A robot's shoulder joint slides into its casting from the front. Once it is in, no tool can reach the rear of its collar. Design the piece that fixes the joint to the casting; 1,000 are needed a year.

Measure from the joint's axis. The joint has a 91 mm collar and, behind it, a 76 h7 barrel. The collar's rear face has twelve M4 threads on an 84 mm circle, the first at 15°, and a 3 mm dowel at 120°.

The casting has a 111 mm bore that ends in a ledge facing forward, open to 93 mm inside. The ledge has eight M5 threads on a 102 mm circle, the first at 30°, and a 3.1 mm hole for a 3 mm dowel at 52.5°.

The connection passes 200 N m at peak and must put the joint back at the same angle after service.

Two screw circles solve the access problem. On the bench, twelve M4 screws draw the ring against the joint's collar from behind. The joint then goes into the casting, and eight M5 screws are tightened from the front, beside the collar.

There is just room for them. An 8.5 mm head on the 102 mm circle starts at a radius of 46.75 mm, 1.25 mm outside the collar. It ends at 55.25 mm, only 0.25 mm inside the casting's bore, so the M5 threads are drilled in the same set-up as that bore. The M4 heads reach 91 mm across and sit inside the ledge's 93 mm opening.

The ring is turned from 6061 tube, 6 mm thick, bored 76 mm and 110.9 mm outside. At 4 kN a screw the M4 circle grips 12 × 4,000 × 0.15 × 0.042 = 302 N m, above the 200 N m peak.

A clearance hole takes the joint's dowel, and a reamed hole grips the one that enters the casting. The dowels alone don't bring back the same angle: each has 0.1 mm of play in a 3.1 mm hole, together up to 0.25°, or 4 mm at 919 mm from the axis. So at the first build and after each service, the ring on the joint and then the joint in the casting are turned against their dowels, always the same way, before the screws are tightened, and the joint's zero is checked. Both edges are chamfered to lead the ring in.

CAD program (build123d, mm):

```python
"""Mounting ring, about the joint's axis. z points to the front and starts at the joint's output face, so the ring's front face is at z = -65.8."""

import math
from types import SimpleNamespace as Sizes
from build123d import *

CLOCK = {"J1": 30, "J2": 120, "J3": 180, "J4": 180, "J5": 180, "J6": 90}  # each joint's dowel in the link that holds it, so that the plugs face their wires
HERE = Location()
EASY = 0.1
LEAD = 0.5  # lead-in chamfers
FLANGE_T = 6
STEP_PCD, STEP_N, STEP_CLOCK, LIP_T = 84, 12, 15, 6  # large joints are screwed to a lip from the rear
REAR_T = 7
PILLAR_H = 4
READER_GAP = 3.5
READER_T = 1.5
END_T = 3.5
RACE_LIP_T = 0.8
PIN_D = 3
PIN_FIT = 0.02


def joint(**given):
    """A joint's sizes, with the levels of its stack."""
    j = Sizes(**given)
    j.race_z = 0.5 - j.ring_h  # where the bearing's outer ring seats
    j.top_z = j.race_z + 2  # the gear housing's front, and where a wrist joint's flange seats in its link
    j.flange_z = j.top_z - FLANGE_T
    j.boss_z = -j.ring_h - j.boss_t  # the floor of the flexible cup
    j.seat_z = -j.ring_h - j.cup  # the circular spline's two faces
    j.spline_z = j.seat_z - j.spline_w
    j.cam_z = j.spline_z + 1  # the wave generator's rear face
    j.front_z = j.spline_z - j.setback  # the front rotor bearing's front face
    j.seal_z = j.front_z + 1 + j.seal_w  # the shaft seal's front face
    j.hub_z = j.seal_z + 0.5  # the wave generator's shoulder
    j.stack_z = j.front_z - j.ball_w - 4.5  # the stator's shoulder
    j.rear_z = j.stack_z - j.room - j.coil - 1  # the rear flange's two faces
    j.brake_z = j.rear_z - REAR_T
    j.spring_z = j.brake_z + 1.5 + j.spring_h  # the rear rotor bearing's rear face
    j.coder_z = j.brake_z - j.brake_h
    j.reader_z = j.coder_z - READER_GAP
    j.end_z = j.reader_z - READER_T - END_T  # the end cap's back
    j.board_z = j.end_z - PILLAR_H
    j.step_z = j.spline_z - j.step
    j.tube_z = (j.end_z - RACE_LIP_T, j.front_z + j.tube_up)
    j.brake_d = j.stator_d + 1
    j.magnet_d = j.coder_d + 9  # the motor's magnet ring, over which the brake draws off
    return j


LARGE_MOTOR = dict(drive="Large", stator_d=70, gap_d=51, rotor_bore=40, room=22, coil=5, barrel_d=76, ball_d=30, ball_mid=33, ball_od=42, ball_w=7, spring_h=2, spring_t=0.5, spring_id=35, cam_bore=26, cam_l=10, shaft_bore=20,
                   brake_h=13, brake_bore=28, brake_pcd=60, brake_screw=25, brake_nm=2, coder_bore=26, coder_d=25, reader_d=48, reader_m=2.5, tube_d=18, tube_up=46, seal_d=37, seal_w=4, phase_wires=2,
                   steady=Sizes(ball_d=20, ball_mid=22.6, ball_od=27, ball_w=4))
LARGE = joint(name="Large", size=25, torques=(87, 140, 204), ring_d=85, ring_h=18.5, race_r=29.5, roller=4.5, rows=(3.3, -3.3), bearing=(19, 350), face_d=56, out_pcd=44, out_n=12, out_m=5, out_l=16, web=7, dowel=3, dowel_l=10,
              spline_d=85, spline_w=10, bolt_pcd=75, bolt_n=12, bolt_m=4, bolt_l=50, pitch_d=63.5, cup=21.8, cup_t=0.7, boss_d=40, boss_t=5.3, shim=0.1, boss_bore=20, boss_pcd=30, boss_n=8, boss_m=6, clamp_t=3, boss_l=16,
              body_d=91, cup_room=66, collar_d=91, step=15.5, setback=2, stack=22, motor_nm=1.5, grams=(210, 84, 105, 300, 290, 196, 125, 134), **LARGE_MOTOR)
MOUNT_D, MOUNT_PCD, MOUNT_N, MOUNT_CLOCK = 111, 102, 8, 30  # ring that holds J2 in the shoulder
CLEAR = {2.5: 2.9, 3: 3.4, 4: 4.5, 5: 5.5, 6: 6.6, 8: 9, 10: 11, 12: 14}


def chamfered(points):
    """The corners of an outline; a negative third number breaks that corner."""
    out = []
    for k, p in enumerate(points):
        if len(p) == 3 and p[2] < 0:
            for q in (points[k - 1], points[(k + 1) % len(points)]):
                share = -p[2] / math.dist(p[:2], q[:2])
                out.append((p[0] + (q[0] - p[0]) * share, p[1] + (q[1] - p[1]) * share))
        else:
            out.append(p)
    return out


def outline(points, plane=Plane.XY):
    """A closed sketch through (u, v) corners; a positive third number rounds that corner."""
    points = chamfered([p for p, q in zip(points, [*points[1:], points[0]]) if math.dist(p[:2], q[:2]) > 0.001])
    with BuildSketch(plane) as sketch:
        with BuildLine():
            Polyline(*[p[:2] for p in points], close=True)
        make_face()
        for u, v, radius in (p for p in points if len(p) == 3):
            fillet(sketch.vertices().sort_by_distance((u, v, 0))[0], radius)
    return sketch.sketch


def meridian(at):
    return Plane(at * Plane.XZ.location)


def axis_of(at):
    return Axis(at.position, Plane(at).z_dir)


def spin(points, at=HERE, mode=Mode.ADD):
    """Revolves half a section, given as (r, z) corners, about the z of its place."""
    revolve(outline(points, meridian(at)), axis_of(at), mode=mode)


def band(inner, outer, low, high, edge=0):
    """The section of a plain ring, from its diameters, with broken edges."""
    return [(d / 2, z, -edge) if edge and d else (d / 2, z) for d, z in ((inner, low), (outer, low), (outer, high), (inner, high))]


def circle_of(pcd, angles, z=0.0, at=HERE, turn=HERE):
    """Places on a circle; angles is a list, or (count, first angle)."""
    if isinstance(angles, tuple) and len(angles) == 2:
        angles = [angles[1] + 360 * k / angles[0] for k in range(angles[0])]
    return [at * Rot(0, 0, a) * Pos(pcd / 2, 0, z) * turn for a in angles]


def drilled(places, d, depth, **more):
    """Holes that go from each place down its -z. through: they break out at depth. bore: (d, depth) of a counterbore. sink: d of a countersink. above: how far metal stands over the place."""
    return Sizes(**{**dict(places=places, d=d, depth=depth, through=True, thread=0, pitch=0, reamed=False, bore=None, sink=0, above=0.0), **more})


def reamed(places, d, depth, through=True, **more):
    return drilled(places, d, depth, through=through, reamed=True, **more)


def drill_depth(h):
    """How deep the drill of a blind hole goes at its full diameter."""
    return h.depth + (1.5 * h.pitch + 0.2 if h.thread else 0.8 if h.reamed else 0)


def drill_size(h):
    return round(h.d - h.pitch + 0.001, 2 if h.d < 3 else 1) if h.thread else round(h.d - 0.2, 1) if h.reamed else h.d


def drill(holes):
    """Cuts patterns of holes in the piece that is being built."""
    for h in holes:
        r, core, top = h.d / 2, drill_size(h) / 2, h.above + 0.2
        mouth = [(h.bore[0] / 2, top), (h.bore[0] / 2, -h.bore[1]), (r, -h.bore[1])] if h.bore else [(h.sink / 2 + top, top), (r, r - h.sink / 2)] if h.sink else [(r, top)]
        end = [(r, -h.depth - 0.3), (0, -h.depth - 0.3)] if h.through else [(r, -h.depth), *([(core, -h.depth), (core, -drill_depth(h))] if core < r else []), (0, -drill_depth(h) - 0.6 * core)]
        with BuildPart(mode=Mode.PRIVATE) as cutter:
            spin([(0, top), *mouth, *end])
        add([place * cutter.part for place in h.places], mode=Mode.SUBTRACT)


def pin_hole(places, depth, through=False, **more):
    """Takes the free end of a dowel that clocks a piece."""
    return drilled(places, PIN_D + EASY, depth, through=through, **more)


MOUNT_Z, MOUNT_PIN = LARGE.step_z - LIP_T, MOUNT_CLOCK + 180 / MOUNT_N  # the mounting ring's rear face and its dowel, in the joint's frame


def pin_seat(places, depth, through=True):
    """Grips a dowel."""
    return reamed(places, PIN_D - PIN_FIT, depth, through)


def mounting_ring_section():
    return band(LARGE.barrel_d, MOUNT_D - EASY, MOUNT_Z, LARGE.step_z, LEAD)


def mount_screws():
    return circle_of(MOUNT_PCD, (MOUNT_N, MOUNT_CLOCK), LARGE.step_z)


def mounting_ring_holes():
    return [drilled(circle_of(STEP_PCD, (STEP_N, STEP_CLOCK), LARGE.step_z), CLEAR[4], LIP_T), drilled(mount_screws(), CLEAR[5], LIP_T),
            pin_hole(circle_of(STEP_PCD, [CLOCK["J2"]], LARGE.step_z), LIP_T, True), pin_seat(circle_of(MOUNT_PCD, [MOUNT_PIN], LARGE.step_z), LIP_T)]


section = mounting_ring_section()
holes = mounting_ring_holes()

with BuildPart() as part:
    spin(section)
    drill(holes)

result = part.part
```
